- Job: grip a glass coffee vessel so that it can be lifted and poured by a handle, yet pulled out by hand for washing. Most of the glass should stay visible.
- Datum: table z = 0, vessel axis x = y = 0, spout toward +x.
- Glass: 88 ±0.5 mm outside, standing at z = 5, 169 mm high.
- Base: 2 mm floor with its top at z = 5. Four slots, 2 x 7.4 mm, centred at (32.2, ±30.8) and (-34.0, ±31.2), set at 45°. Up to z = 14 its well allows a radius of 45.4 mm at the sides, x = +45.9 and x = -47.1.
- Handle, on the -x side: end faces 19.6 mm high and 15 mm wide at z = 35.5 and 135.5, in the plane x = -46.8. Each has a conical recess, 10.9 to 6.9 mm wide and 2 mm deep, then an M3 thread.
- Load: 50 N on the vessel axis.
- Gold-coloured; no vacuum coating available.
- Hot, wet service; 100,000 a year.

A round ring cannot grip glass that varies by 1 mm: stretching it 0.5 mm in 88 mm means about 1,100 MPa. This one is oval and bends. Its sides stand 86.8 mm apart inside, so even an 87.5 mm glass spreads them 0.35 mm a side.

It is 0.8 mm stainless 304, pierced and blanked flat, rolled, butt welded once, polished, then brass plated and lacquered. Large windows leave bands about 20 mm deep. The upper one is 22 mm deep at the handle, to back its whole end face.

Behind the handle the sheet is flat and stands 2 mm off the glass. Two dimples, 2 mm deep, press outward into the handle's recesses. A 1.65 mm button head lies inside each, clear of the glass.

The upper screw's pull is 50 x 47 / 100 = 23.5 N. Four 6 mm tabs go through the base and fold under its floor.

CAD program (build123d, mm):

```python
"""Frame. A ring cut away to bands, with a dimple under each end of the handle and tabs that fold under the base."""

from functools import cache
from math import acos, atan2, cos, degrees, radians, sin
from build123d import *

WALL = 2
FLOOR_Z = 5
GLASS_R = 44
GLASS_H = 169
FRAME_T, GRIP = 0.8, 0.6  # a side: it presses a glass of 88 +/- 0.5 with 60 to 170 N in all, and takes one of 89
FRAME_R = GLASS_R - GRIP
FRONT, FRONT_ANGLE, FLANK, BACK_R = 1.4, 94, 6.5, 40.5  # the front bow's centre and half its arc, the flat flanks, the back bows
LAND_X, LAND_HALF, LAND_R = 46, 7, 10  # the flat behind the handle
DIMPLE_D, DIMPLE_H, SCREW_HOLE = 6.5, 2, 3.3  # sinks a screw head below the land
TAB_W, TAB_FOLD, TAB_BEND, TAB_ANGLE = 6, 4.5, 0.8, 45  # four, where the ring keeps its radius as it spreads
TOP_EDGE = [(0, 101), (12, 103), (26, 110), (52, 123.5), (74, 132), (98, 139), (121, 143.5), (150, 146), (180, 146.5)]
BIG_WINDOW = [(180, 124.5), (150, 124.3), (121, 123), (98, 119.5), (74, 113), (52, 104), (38, 96.5), (32.5, 87.5),
              (37, 78.5), (50, 71), (73, 61.5), (94, 55.5), (117, 51), (144, 47.5), (180, 46)]
LOW_WINDOW = [(0, 77), (15, 71.5), (30, 60.5), (50, 49.5), (73, 41), (96, 34.2)]
FOOT_RING_Z = 30
HANDLE_Z, HANDLE_HALF = 85.5, 50
SCREW_ZS = (HANDLE_Z + HANDLE_HALF, HANDLE_Z - HANDLE_HALF)
CORNER = (Align.MIN, Align.MIN)


def polar(r, angle, z=0):
    return Vector(r * cos(radians(angle)), r * sin(radians(angle)), z)


def curve(points, start, end):
    """A smooth line through the points, which starts and ends at those angles."""
    return Edge.make_spline(list(map(Vector, points)), [polar(1, start), polar(1, end)], scale=False)


def corners(sketch, *points):
    """The corners of a sketch that lie nearest to the points."""
    return [sketch.vertices().sort_by_distance(p)[0] for p in points]


LAND_CENTRE = Vector(LAND_R - LAND_X, -LAND_HALF)
BACK_CENTRE = Vector(FRONT, 0) + polar(FRAME_R - BACK_R, -FRONT_ANGLE) + polar(FLANK, -FRONT_ANGLE - 90)
REACH = BACK_CENTRE - LAND_CENTRE
LAND_ANGLE = degrees(atan2(REACH.Y, REACH.X) + acos((BACK_R - LAND_R) / REACH.length))
BACK_ANGLE = 180 - FRONT_ANGLE - LAND_ANGLE
TABS = [(Pos(x, side * y) * Rot(Z=-side * angle), r) for side in (1, -1)
        for x, y, angle, r in ((FRONT, 0, TAB_ANGLE, FRAME_R), (BACK_CENTRE.X, BACK_CENTRE.Y, 180 - TAB_ANGLE, BACK_R))]


@cache
def frame_line(out):
    """Half the plan from spout to handle, so far outside the frame's inner face."""
    with BuildLine(mode=Mode.PRIVATE) as line:
        front = CenterArc((FRONT, 0), FRAME_R + out, 0, -FRONT_ANGLE)
        back = CenterArc(BACK_CENTRE, BACK_R + out, -FRONT_ANGLE, -BACK_ANGLE)
        corner = CenterArc(LAND_CENTRE, LAND_R + out, LAND_ANGLE - 180, -LAND_ANGLE)
        Line(front @ 1, back @ 0)
        Line(back @ 1, corner @ 0)
        Line(corner @ 1, (-LAND_X - out, 0))
    return line.wire()


@cache
def frame_plan(out):
    return Face(Wire([*frame_line(out).edges(), *frame_line(out).mirror(Plane.XZ).edges()]))


HALF_GIRTH = frame_line(FRAME_T / 2).length


def flat_edges():
    """Top edge, big window and low window of one side, unrolled: x along the sheet from the spout."""
    top, big, low = ([(HALF_GIRTH * a / 180, z) for a, z in edge] for edge in (TOP_EDGE, BIG_WINDOW, LOW_WINDOW))
    top_edge, big_window, arch = curve(top, 0, 0), curve(big, 180, 0), curve(low, 0, -18)
    with BuildLine(mode=Mode.PRIVATE):
        end = TangentArc(low[-1], (low[-1][0] - 0.7, FOOT_RING_Z), tangent=arch % 1)
        sill = Line(end @ 1, (0, FOOT_RING_Z))
    return [top_edge], [big_window], [arch, end, sill]


def wrapped(edges, steps=48):
    """The sheet's cut edge, rolled round both sides of the frame."""
    middle, faces = frame_line(FRAME_T / 2), []
    for edge in edges:
        flat = [edge @ (k / steps) for k in range(steps + 1)]
        places = [(middle @ (p.X / HALF_GIRTH) + Vector(0, 0, p.Y), (middle % (p.X / HALF_GIRTH)).cross(Vector(0, 0, 1))) for p in flat]
        rails = [Edge.make_spline([p + n * side for p, n in places], parameters=list(range(steps + 1))) for side in (-1, 1)]
        faces.append(Face.make_surface_from_curves(*rails))
    return Shell(faces + [face.mirror(Plane.XZ) for face in faces])


def dimple(play=0):
    return Solid.make_cone(DIMPLE_D / 2 + DIMPLE_H + play, DIMPLE_D / 2 + play, DIMPLE_H)


def tab(r, folded):
    arc, under = degrees(TAB_W / (r + FRAME_T / 2)), FLOOR_Z - WALL
    outer, foot = r + FRAME_T, under - (FRAME_T if folded else TAB_FOLD)
    with BuildPart(mode=Mode.PRIVATE) as strip:
        with BuildSketch(Plane.XZ.rotated((0, 0, -arc / 2))) as section:
            Polygon((r, FLOOR_Z), (r, foot), (outer, foot), (outer, FLOOR_Z), align=None)
            if folded:
                with Locations((outer - TAB_FOLD - 0.5, foot)):
                    Rectangle(TAB_FOLD + 0.5, FRAME_T, align=CORNER)
                fillet(corners(section.sketch_local, (outer, foot)), TAB_BEND + FRAME_T)
                fillet(corners(section.sketch_local, (r, under)), TAB_BEND)
        revolve(axis=Axis.Z, revolution_arc=arc)
    return strip.part


folded = True

with BuildPart() as ring:
    with BuildSketch(Plane.XY.offset(FLOOR_Z)):
        add(frame_plan(FRAME_T))
        add(frame_plan(0), mode=Mode.SUBTRACT)
    extrude(amount=GLASS_H)
bands = ring.part.solid()
for edges in flat_edges():
    bands = ShapeList(bands.split(wrapped(edges), keep=Keep.ALL)).sort_by(lambda s: s.bounding_box().min.Z)[0]
with BuildPart() as frame:
    add(bands)
    for x, mode in ((LAND_X + FRAME_T, Mode.ADD), (LAND_X, Mode.SUBTRACT)):
        add([Pos(-x, 0, z) * Rot(Y=-90) * dimple() for z in SCREW_ZS], mode=mode)
    with Locations([Plane((-LAND_X, 0, z), z_dir=(1, 0, 0)) for z in SCREW_ZS]):
        Hole(SCREW_HOLE / 2, depth=2 * DIMPLE_H)
    add([place * tab(r, folded) for place, r in TABS])

result = frame.part
```
